At the tip of each drone arm a fitting must join a 40 mm carbon tube to a rotor motor. The tube ends 70 mm short of the vertical rotor axis; the motor stands on top, held by four M4 screws on any circle from 60 to 88 mm, and lifts with up to 150 N. Two 4.2 mm power leads and a 3.2 mm signal lead come out of the tube, and their plugs, 16 × 15.5 × 8.2 mm and 18 × 11 × 7 mm, need a sheltered place that can be reached from below. The buyer's motor controller, which these leads feed, sits there too. When the arm hangs folded, the ground is 88 mm beyond the rotor axis. The volume is 1,200 a year, outdoors in spray, and every gram at the tip counts.

I mill the mount in one piece from 6061-T6, which avoids a joint between ring and socket. Bare metal won't do: wet with spray, the carbon tube would corrode the aluminium seat that grips it. So I have the finished mount anodised all over, about 15 µm thick, and sealed, before the tube goes in. The coat narrows the seat by no more than 0.015 mm, which its 0.1 mm of play allows. The head is an upturned cup, 114 mm across and 29 mm high, with a 3.5 mm top and 2.5 mm wall. It is light and shelters both plugs, yet is open below. Between plugs and leads, and under the heads of the motor's screws, a space about 80 mm across and 21 mm deep is left for the controller. Its size and fastening are still open; I must get the size from the buyer before the cup is final. Four radial slots 4.4 mm wide run out to an 88.6 mm circle, so any motor in the range fits.

The tube seat is 40.1 mm in bore and 53 mm deep. At its mouth thrust makes 150 N × 0.123 m = 18.5 N m. A 3 mm slit below, with two M3 screws through a lug, closes the seat on the tube. A 1.6 mm cross slit frees the lug from the stiff ring, or the screws could hardly draw it shut. The tube runs 15 mm past that slit and bridges it.

Two rivet holes on the crown fix the tube's angle, and a 20 mm throat passes the leads. The pair of 2.5 mm holes near the ring stays empty.

The model, in CadQuery, which still lacks any fastening or confirmed size for the controller:

```python
"""Motor mount: 6061-T6, anodised all over, 0.015 thick, and sealed; sizes are before anodising."""

from math import hypot, sqrt
import cadquery as cq

CLEAR = {3: 3.4, 4: 4.5, 5: 5.5}  # clearance holes for M3 to M5
LEAD_IN = 0.5
SOCKET_D = 40.1  # seat for 40 mm carbon tube
SLEEVE_R = 22.5
RIVET_HOLE_D = 3.3
RIVET_HEAD_D = 5.8
RING_R, RING_TOP, RING_BOTTOM, RING_WALL, RING_FLOOR, RING_CHAMFER = 57, 19, -10, 2.5, 3.5, 2
OPENING_D = 52
MOTOR_SLOT_W, MOTOR_SLOT_R = 4.4, 46.5  # four M4 motor screws, on any circle from 60 to 88
NECK_X, NECK_ROOT_X, NECK_SEAT_X = -123, -61, -70
NECK_W, NECK_LOW, NECK_BLEND, RING_BLEND = 40, -15, 8.5, 8.5
LUG_W, LUG_Z, LUG_END_X, LUG_SLIT = 15, -31.5, -85, 3
LUG_SCREWS_X, LUG_SCREW_Z, LUG_SPOT_D, LUG_SPOT_Y = (-116, -94), -27.5, 6, 7
CROSS_SLIT = 1.6
KEEL_X = -67.5
THROAT_D, THROAT_Z = 20, 3  # way for the motor's leads
MOUNT_RIVETS_X = (-111, -89)
CROWN_HOLE_AT, CROWN_HOLE_D, CROWN_HOLE_Z = (-67, 4), 2.5, 17  # a pair, left empty
RIM_SLOTS_Y, RIM_SLOT_Z, RIM_SLOT_SIZE = (-30, -15, 15, 30), 1, (10, 3)


def rod(d, start, way, length):
    """A cylinder from a point along a direction."""
    return cq.Workplane(cq.Plane(origin=start, normal=way)).circle(d / 2).extrude(length)


def seat(d, start, way, length):
    """A bore with a lead-in chamfer at its mouth."""
    mouth = cq.Solid.makeCone(d / 2 + LEAD_IN, d / 2, LEAD_IN, cq.Vector(*start), cq.Vector(*way))
    return rod(d, start, way, length).union(cq.Workplane(obj=mouth))


def rivet_hole(start, way, length):
    """Countersunk in a sleeve's outside."""
    head = cq.Solid.makeCone(
        RIVET_HEAD_D / 2, RIVET_HOLE_D / 2, (RIVET_HEAD_D - RIVET_HOLE_D) / 2, cq.Vector(*start), cq.Vector(*way)
    )
    return rod(RIVET_HOLE_D, start, way, length).union(cq.Workplane(obj=head))


def slab(xs, ys, zs):
    return (
        cq.Workplane("XY")
        .box(abs(xs[1] - xs[0]), abs(ys[1] - ys[0]), abs(zs[1] - zs[0]))
        .translate((sum(xs) / 2, sum(ys) / 2, sum(zs) / 2))
    )


def both(size):
    return -size / 2, size / 2


def neck():
    """Round the tube, with four shoulders and the pinch lug below."""
    length = NECK_ROOT_X - NECK_X

    def hollow(edge):
        c = edge.Center()
        return abs(hypot(c.y, c.z) - SLEEVE_R) < 0.01 and abs(c.z) > 1 and c.z > NECK_LOW + 1

    sleeve = (
        cq.Workplane("YZ", origin=(NECK_X, 0, 0))
        .circle(SLEEVE_R)
        .extrude(length)
        .union(slab((NECK_X, NECK_ROOT_X), both(NECK_W), (NECK_LOW, RING_TOP)))
        .edges("|X")
        .filter(hollow)
        .fillet(NECK_BLEND)
    )
    keel = sqrt(SLEEVE_R**2 - (LUG_W / 2) ** 2)
    lug = (
        cq.Workplane("YZ", origin=(NECK_X, 0, 0))
        .polyline(
            [
                (-NECK_W / 2, NECK_LOW),
                (-LUG_W / 2, -keel - 2),
                (-LUG_W / 2, LUG_Z),
                (LUG_W / 2, LUG_Z),
                (LUG_W / 2, -keel - 2),
                (NECK_W / 2, NECK_LOW),
            ]
        )
        .close()
        .extrude(length)
        .edges("|X")
        .edges(">>Z[1]")
        .fillet(NECK_BLEND)
    )
    return sleeve.union(lug)


crown = SLEEVE_R - RING_TOP
mount = (
    cq.Workplane("XY", origin=(0, 0, LUG_Z))
    .circle(RING_R)
    .extrude(RING_TOP - LUG_Z)
    .union(slab((NECK_X, 0), both(2 * SLEEVE_R), (LUG_Z, RING_TOP)))
    .edges("|Z")
    .filter(lambda e: NECK_X + 1 < e.Center().x < -1)
    .fillet(RING_BLEND)
    .faces(">Z")
    .edges("not <X")
    .chamfer(RING_CHAMFER)
    .cut(slab((NECK_X, NECK_ROOT_X), both(2 * RING_R), both(-2 * LUG_Z)))
    .union(neck())
)

# the crown runs out above, the keel below
above = [(NECK_ROOT_X, RING_TOP), (NECK_ROOT_X, SLEEVE_R + 1), (NECK_ROOT_X - crown - 1, SLEEVE_R + 1)]
below = [
    (LUG_END_X, LUG_Z),
    (LUG_END_X, -SLEEVE_R),
    (KEEL_X, -SLEEVE_R),
    (KEEL_X + SLEEVE_R + RING_BOTTOM, RING_BOTTOM),
    (RING_R, RING_BOTTOM),
    (RING_R, LUG_Z),
]
for outline in (above, below):
    mount = mount.cut(cq.Workplane("XZ").polyline(outline).close().extrude(RING_R + 1, both=True))

mount = mount.cut(
    rod(2 * (RING_R - RING_WALL), (0, 0, RING_TOP - RING_FLOOR), (0, 0, -1), 2 * SLEEVE_R)  # open below
)
mount = mount.cut(cq.Workplane("XY").circle(OPENING_D / 2).extrude(RING_TOP))
for angle in (0, 90):
    mount = mount.cut(cq.Workplane("XY").slot2D(2 * MOTOR_SLOT_R, MOTOR_SLOT_W, angle).extrude(RING_TOP))

mount = (
    mount.cut(seat(SOCKET_D, (NECK_X, 0, 0), (1, 0, 0), NECK_SEAT_X - NECK_X))
    .cut(rod(THROAT_D, (NECK_SEAT_X, 0, THROAT_Z), (1, 0, 0), SLEEVE_R))
    .cut(slab((NECK_X, LUG_END_X), both(LUG_SLIT), (LUG_Z, 0)))
    .cut(slab((LUG_END_X, LUG_END_X - CROSS_SLIT), both(2 * RING_R), (LUG_Z, 0)))
)
for x in LUG_SCREWS_X:
    mount = (
        mount.cut(rod(CLEAR[3], (x, 0, LUG_SCREW_Z), (0, -1, 0), SLEEVE_R))
        .cut(rod(LUG_SPOT_D, (x, -LUG_SPOT_Y, LUG_SCREW_Z), (0, -1, 0), SLEEVE_R))
        .cut(rod(3, (x, 0, LUG_SCREW_Z), (0, 1, 0), SLEEVE_R))
    )
for x in MOUNT_RIVETS_X:
    mount = mount.cut(rivet_hole((x, 0, SLEEVE_R), (0, 0, -1), SLEEVE_R))
for y in both(2 * CROWN_HOLE_AT[1]):
    mount = mount.cut(rod(CROWN_HOLE_D, (CROWN_HOLE_AT[0], y, CROWN_HOLE_Z), (0, 0, 1), SLEEVE_R))
mount = mount.cut(
    cq.Workplane("YZ")
    .pushPoints([(y, RIM_SLOT_Z) for y in RIM_SLOTS_Y])
    .slot2D(*RIM_SLOT_SIZE, 90)
    .extrude(RING_R)
)

result = mount
```
